- Joins a hydraulic rod to the crank pin of a robot's link arm, and swings on the pin as the arm moves.
- Datum: bearing centre.
- It works in a slot 60 mm wide.
- Bearing: sealed roller bearing 35 x 62 x 36 mm, centred in the eye and kept by a circlip on one side.
- On the other side, a loose spacer stands against the inner ring: flange 48 x 3 mm, then 44 mm diameter, 9 mm long in all. It must not fall out when the pin is drawn.
- Rod: M24 x 2 stud, 32 mm long, whose shoulder seats 86 mm from the centre.
- A rubber boot's cuff, 12 mm wide with a 38 mm bore, is clipped round the eye's shank.
- Pull: 58 kN at every cycle; the stud is tightened to 80 kN.
- 800 a year.

A ring on a round shank is an easy shape to mould, so it is sand cast in steel, and only its bores, faces and thread are machined.

- The ring is 86 mm across, which leaves about 12 mm round the bearing. The mean stress beside the bore is about 45 MPa. At 52 mm wide it has 4 mm of air on each side in the slot.
- The bearing goes in from one side against a shoulder, and the circlip closes it.
- Behind the shoulder is a 56 mm recess, and then a lip with a 45 mm bore. The spacer's 48 mm flange can't pass the lip, so spacer and bearing stay together when the pin comes out.
- The shank is 42 mm, with a 39 mm groove for the cuff, so that the boot can't creep. There the threaded shank still has 742 mm², or 78 MPa at 58 kN.

CAD program (build123d, mm):

```python
"""Rod eye."""

import math
from collections import namedtuple
from build123d import *

STOCK, DRAFT = 3, 1.5  # on machined faces; degrees on walls that the pattern forms
PITCH = {3: 0.5, 4: 0.7, 5: 0.8, 6: 1, 8: 1.25, 10: 1.5, 12: 1.75, 14: 2, 16: 2, 18: 2.5, 20: 2.5, 24: 3}
TAP_DRILL = {3: 2.5, 4: 3.3, 5: 4.2, 6: 5, 8: 6.8, 10: 8.5, 12: 10.2, 14: 12, 16: 14, 18: 15.5, 20: 17.5, 24: 21}
FRONT_BEARING = (35, 62, 36)
BEARING_PRESS = 0.02
FRONT_CIRCLIP = (65, 2)
ROD_EYE = 86
ROD_EYE_WIDTH = 52
ROD_NECK = 42
ROD_NECK_LENGTH = 86
ROD_THREAD = 24
ROD_STUD = 32
X, Y, Z = Vector(1, 0, 0), Vector(0, 1, 0), Vector(0, 0, 1)
ADD, CUT = Mode.ADD, Mode.SUBTRACT


def facing(at, way, along=None):
    """A work plane at a point, looking out along way."""
    way = Vector(way)
    return Plane(origin=at, z_dir=way, x_dir=along or (Y if abs(way.X) > 0.999 else X - way * way.X / way.length ** 2))


def back(plane, z=0):
    """The plane at height z of another, looking the other way."""
    return Plane(origin=plane.from_local_coords((0, 0, z)), x_dir=plane.x_dir, z_dir=-plane.z_dir)


def lean(height, draft=DRAFT):
    """How much wider a drafted feature is at its root."""
    return 2 * height * math.tan(math.radians(draft))


def rod(d, z0, z1, plane=Plane.XY, mode=ADD, spots=((0, 0),), edge=0, draft=0):
    """Cylinders square to a plane, with draft or rounded edges if asked."""
    with BuildPart() as one:
        with BuildSketch(Plane.XY.offset(z0)):
            Circle((d + lean(z1 - z0, draft)) / 2)
        extrude(amount=z1 - z0, taper=draft)
        if edge:
            fillet(one.edges().filter_by(GeomType.CIRCLE), edge)
    add([plane.location * Pos(*spot) * one.part for spot in spots], mode=mode)


def prism(outline, z0, z1, plane=Plane.XY, mode=ADD, radius=0, draft=0):
    """An outline extruded square to a plane, with round corners and draft if asked."""
    with BuildPart() as one:
        with BuildSketch(Plane.XY.offset(z0)) as face:
            Polygon(*outline, align=None)
            if radius:
                fillet(face.vertices(), radius)
        extrude(amount=z1 - z0, dir=Z, taper=draft)
    add(plane.location * one.part, mode=mode)


def revolved(profile):
    """A solid of revolution about z, from (diameter, z) corners; a third number rounds that corner."""
    with BuildPart() as solid:
        with BuildSketch(Plane.XZ) as half:
            Polygon(*[(c[0] / 2, c[1]) for c in profile], align=None)
            for d, z, radius in (c for c in profile if len(c) == 3):
                fillet(half.vertices().sort_by_distance((d / 2, z))[0], radius)
        revolve(axis=Axis.Z)
    return solid.part


def turned(profile, plane=Plane.XY, mode=ADD):
    add(plane.location * revolved(profile), mode=mode)


Seat = namedtuple("Seat", "plane d rise cored lead bored", defaults=(0, 0, False))  # a round face or bore: its height, the cast hole in it, its lead-in; bored to IT6
Groove = namedtuple("Groove", "plane d width")  # in a bore, from the plane outward
Pad = namedtuple("Pad", "plane length width rise")  # a flat with round ends
Flank = namedtuple("Flank", "plane length rise")  # an upright face along the plane's x, with the stock on its +y side
Holes = namedtuple("Holes", "plane spots d depth kind pitch", defaults=("drill", None))  # drill, tap, ream or spot (face); depth at the full size; pitch if fine
CENTRE = [(0, 0)]


def drilling(holes):
    """The drill's size and its depth at full diameter."""
    if holes.kind == "tap":
        return holes.d - holes.pitch if holes.pitch else TAP_DRILL[holes.d], holes.depth + 3 * (holes.pitch or PITCH[holes.d])
    return (holes.d - (0.5 if holes.d > 13 else 0.2), holes.depth + 2) if holes.kind == "ream" else (holes.d, holes.depth)


def machine(features):
    """Cuts faces, seats and holes from the part in hand."""
    faces, taps, drills = [], [], []
    for f in features:
        if isinstance(f, Seat):
            mouth = [(f.d, f.rise - f.lead), (f.d + 2 * f.lead, f.rise)] if f.lead else [(f.d, f.rise)]
            faces.append(f.plane.location * revolved([(0, 0), (f.d, 0), *mouth, (0, f.rise)]))
        elif isinstance(f, Groove):
            faces.append(Solid.make_cylinder(f.d / 2, f.width, f.plane))
        elif isinstance(f, Flank):
            faces.append(f.plane.location * Pos(-f.length / 2, 0) * Solid.make_box(f.length, STOCK + 1, f.rise))
        elif isinstance(f, Pad):
            with BuildSketch(f.plane) as flat:
                SlotOverall(f.length, f.width)
            faces.append(extrude(flat.sketch, amount=f.rise, dir=f.plane.z_dir, mode=Mode.PRIVATE))
        else:
            d, depth = drilling(f)
            step = [(f.d, -f.depth), (d, -f.depth)] if d < f.d else []
            hole = revolved([(0, 1), (f.d, 1), *step, (d, -depth), (0, -depth - 0.3 * d * (f.kind != "spot"))])
            (taps if f.kind == "tap" else drills).extend(f.plane.location * Pos(*spot) * hole for spot in f.spots)
    for cutters in (faces, taps, drills):
        if cutters:
            add(cutters, mode=CUT)


CRANK_SPACER = (35.1, 44, 9)
SPACER_FLANGE = (48, 3)
EYE_AXIS = facing((0, 0, 0), -Y)
ROD_EYE_CORE, CUFF_SEAT, CUFF_Z, CUFF_LENGTH = 38, 39, -73, 12  # the boot's cuff lies in a groove of the neck
ROD_EYE_CUTS = [
    Seat(EYE_AXIS.offset(ROD_EYE_WIDTH / 2), ROD_EYE + 2, STOCK + 1, ROD_EYE_CORE), Seat(back(EYE_AXIS, -ROD_EYE_WIDTH / 2), ROD_EYE + 2, STOCK + 1, ROD_EYE_CORE),
    Seat(EYE_AXIS.offset(-FRONT_BEARING[2] / 2), FRONT_BEARING[1] - BEARING_PRESS, (ROD_EYE_WIDTH + FRONT_BEARING[2]) / 2, ROD_EYE_CORE, 1, True),
    Seat(EYE_AXIS.offset(-FRONT_BEARING[2] / 2 - SPACER_FLANGE[1] - 0.5), 56, SPACER_FLANGE[1] + 1, ROD_EYE_CORE),
    Seat(EYE_AXIS.offset(-ROD_EYE_WIDTH / 2 - 1), CRANK_SPACER[1] + 1, 6, ROD_EYE_CORE),  # this lip keeps the spacer captive and centred
    Groove(EYE_AXIS.offset(FRONT_BEARING[2] / 2), FRONT_CIRCLIP[0], FRONT_CIRCLIP[1] + 0.15),
    Seat(back(Plane.XY, -ROD_NECK_LENGTH), ROD_NECK + 6, STOCK + 1), Holes(back(Plane.XY, -ROD_NECK_LENGTH), CENTRE, ROD_THREAD, ROD_STUD + 4, "tap", 2)]


def eye_casting(outside, width, cored, neck):
    with BuildPart() as eye:
        half = width / 2 + STOCK
        turned(neck)
        turned([(0, -half), (outside - 3, -half, 7), (outside, 0, 100), (outside - 3, half, 7), (0, half)], EYE_AXIS)
        rod(cored, -half, half, EYE_AXIS, CUT)
    return eye.part


def ridge(z, way):
    """Cuts an end that stands across the parting to a low roof, for draft. z: the finished face."""
    top, eaves = z + way * (STOCK + 0.4), z + way * (STOCK + 0.4 - lean(35))
    prism([(0, top), (70, eaves), (70, top + way * 9), (-70, top + way * 9), (-70, eaves)], -62, 62, Plane.YZ, CUT)


def cast_rod_eye():
    groove = [(ROD_NECK, CUFF_Z + CUFF_LENGTH + 2), (CUFF_SEAT, CUFF_Z + CUFF_LENGTH), (CUFF_SEAT, CUFF_Z), (ROD_NECK, CUFF_Z - 2)]
    with BuildPart() as eye:
        add(eye_casting(ROD_EYE, ROD_EYE_WIDTH, ROD_EYE_CORE, [(0, -30), (ROD_NECK - 4, -30), *groove, (ROD_NECK, -ROD_NECK_LENGTH - 5), (0, -ROD_NECK_LENGTH - 5)]))
        ridge(-ROD_NECK_LENGTH, -1)
    return eye.part


with BuildPart() as eye:
    add(cast_rod_eye())
    machine(ROD_EYE_CUTS)

result = eye.part
```
